To balance a drone, its owner slides the battery tray along two 10 mm rails at 60 mm centres, by hand and without tools. A pair of these brackets joins the tray to the rails. The tray is 2 mm thick, its face toward the rails is 31.3 mm from the plane of their axes, and it has two screw holes 19 mm apart, centred between the rails, for 2.5 mm screws 8 mm long. A 0.5 kg battery at 3 g pulls the tray away from the rails with 15 N, at worst all on one bracket, and can push it along them with 7.5 N per bracket. The setting must hold in flight. The rails are open at their ends during assembly. With the tray slid fully in toward the drone's middle, one bracket stands between the two leg sockets, which come within 0.9 mm of the rails' outer sides. Make 40,000 a year for outdoor use.

Holding without a tool means friction, and that calls for a springy clip. The bracket is one PA6-GF30 moulding, 6 mm thick, with a clip at the foot of each leg.

The clips are moulded at 9.8 mm, so a 10 mm rail springs them open by 0.2 mm. Each wraps 238° with a 1.8 mm wall. Both open outward, so if one starts to leave its rail sideways, the other's closed side bears on its own rail and stops it. The openings also let the clips pass the leg sockets, where a 1.8 mm wall would not fit. The inner jaw hooks 10° past the far side of the rail against the battery's pull. The rails enter endwise, helped by a lead-in at both faces. The drag along the rails is to be tested against 7.5 N.

The bridge is 7.6 mm deep to bury the pilot holes, 6.6 mm deep for the 6 mm of screw below the tray. It is cored between them, and the legs are windowed.

The part in CadQuery (millimetres):

```python
"""Tray bracket. A bridge with two slotted legs, each ending in an open clip; the rails' axes lie in z = 0."""

import math

import cadquery as cq

BELLY_Z = 32.2  # outer face of the drone's bottom plate; this, RAIL_Z and TRAY_TOP_Z are heights in the drone, not in the bracket
FINE_DRAFT = 0.6
LEAD_IN = 0.4
SCREW_HOLE = 2.7
PILOT_D = 2.1
PILOT_RUN_ON = 0.6
FORMING_SCREW_L = 8
RAIL_X = 30.0
RAIL_H = 13.0
RAIL_Z = BELLY_Z + RAIL_H
TRAY_TOP_Z = 78.5
TRAY_T = 2.0
TRAY_SCREW_X = 9.5
BRACKET_T, BRACKET_H, BRACKET_PILOT_L = 6.0, TRAY_TOP_Z - TRAY_T - RAIL_Z, FORMING_SCREW_L - TRAY_T + PILOT_RUN_ON
BRACKET_BAR, BRACKET_BAR_SLOT = 7.6, (12.0, 3.0)  # deep enough to bury the tray's screws, and cored between them
BRACKET_OUTER, BRACKET_INNER = ((RAIL_X + 1.5, 5.0), (13.5, BRACKET_H)), ((RAIL_X - 4.9, -4.2), (9.9, BRACKET_H - BRACKET_BAR))
BRACKET_CORNER_R = 1.4
BRACKET_WINDOW = ((RAIL_X - 2.1, 6.6), (16.2, 23.6), (13.4, 22.0), (RAIL_X - 6.7, 4.2))
CLIP_BORE, CLIP_WALL, CLIP_ENDS = 9.8, 1.8, (42, 280)  # as moulded: the rail springs the jaws open by 0.2; the inner jaw hooks right round it


def pilot_hole(depth):
    """From z = 0 downward, with a lead-in."""
    return (
        cq.Workplane("XZ")
        .polyline([(0, -depth), (PILOT_D / 2, -depth), (PILOT_D / 2, -LEAD_IN), (SCREW_HOLE / 2, 0), (0, 0)])
        .close()
        .revolve(360, (0, 0), (0, 1))
    )


def polar(radius, angle):
    return radius * math.cos(math.radians(angle)), radius * math.sin(math.radians(angle))


def clip_section(depth):
    """The clip's outline at a distance from the bracket's middle plane, drawn in by the draft."""
    inset = depth * math.tan(math.radians(FINE_DRAFT))
    start, end = CLIP_ENDS
    middle = (start + end) / 2
    inner, outer = CLIP_BORE / 2 + inset, CLIP_BORE / 2 + CLIP_WALL - inset
    centre_r, end_r = (inner + outer) / 2, (outer - inner) / 2
    start_tip = tuple(a + b for a, b in zip(polar(centre_r, start), polar(end_r, start - 90)))
    end_tip = tuple(a + b for a, b in zip(polar(centre_r, end), polar(end_r, end + 90)))
    return (
        cq.Workplane("XZ", origin=(RAIL_X, -depth, 0))
        .moveTo(*polar(inner, start))
        .threePointArc(polar(inner, middle), polar(inner, end))
        .threePointArc(end_tip, polar(outer, end))
        .threePointArc(polar(outer, middle), polar(outer, start))
        .threePointArc(start_tip, polar(inner, start))
        .close()
        .val()
    )


# One half of the thickness, from the middle plane to the face at -y
half_t = BRACKET_T / 2
right = [*reversed(BRACKET_INNER), (RAIL_X, 0), *BRACKET_OUTER]
left = [(-x, z) for x, z in reversed(right)]
profile = cq.Sketch().polygon([*right, *left, right[0]]).vertices(">>Y[-2]").fillet(BRACKET_CORNER_R)
bracket = cq.Workplane("XZ").placeSketch(profile).extrude(half_t, taper=FINE_DRAFT)

# The legs end inside the walls of the clips
bracket = bracket.cut(
    cq.Workplane("XZ")
    .pushPoints([(RAIL_X, 0), (-RAIL_X, 0)])
    .circle(CLIP_BORE / 2 + CLIP_WALL / 2)
    .extrude(half_t)
)
clip = cq.Workplane(obj=cq.Solid.makeLoft([clip_section(0), clip_section(half_t)], True))
bracket = bracket.union(clip).union(clip.mirror("YZ"))
corners = [
    bracket.edges(
        cq.selectors.NearestToPointSelector((s * (BRACKET_OUTER[0][0] - 1), -half_t / 2, CLIP_BORE / 2 + CLIP_WALL))
    ).val()
    for s in (1, -1)
]
bracket = bracket.newObject(corners).fillet(BRACKET_CORNER_R)

window_profile = cq.Sketch().polygon([*BRACKET_WINDOW, BRACKET_WINDOW[0]]).vertices().fillet(BRACKET_CORNER_R)
window = cq.Workplane("XZ").placeSketch(window_profile).extrude(half_t, taper=-FINE_DRAFT)
bar_slot = (
    cq.Workplane("XZ", origin=(0, 0, BRACKET_H - BRACKET_BAR / 2))
    .slot2D(*BRACKET_BAR_SLOT)
    .extrude(half_t, taper=-FINE_DRAFT)
)
bracket = bracket.cut(window).cut(window.mirror("YZ")).cut(bar_slot)

# A lead-in for the rail at both faces of each clip
for s in (1, -1):
    lead_in = cq.Solid.makeCone(
        CLIP_BORE / 2 + LEAD_IN,
        CLIP_BORE / 2 - LEAD_IN,
        2 * LEAD_IN,
        pnt=cq.Vector(s * RAIL_X, -half_t, 0),
        dir=cq.Vector(0, 1, 0),
    )
    bracket = bracket.cut(cq.Workplane(obj=lead_in))

bracket = bracket.mirror("XZ", union=True)
for s in (1, -1):
    bracket = bracket.cut(pilot_hole(BRACKET_PILOT_L).translate((s * TRAY_SCREW_X, 0, BRACKET_H)))

result = bracket
```
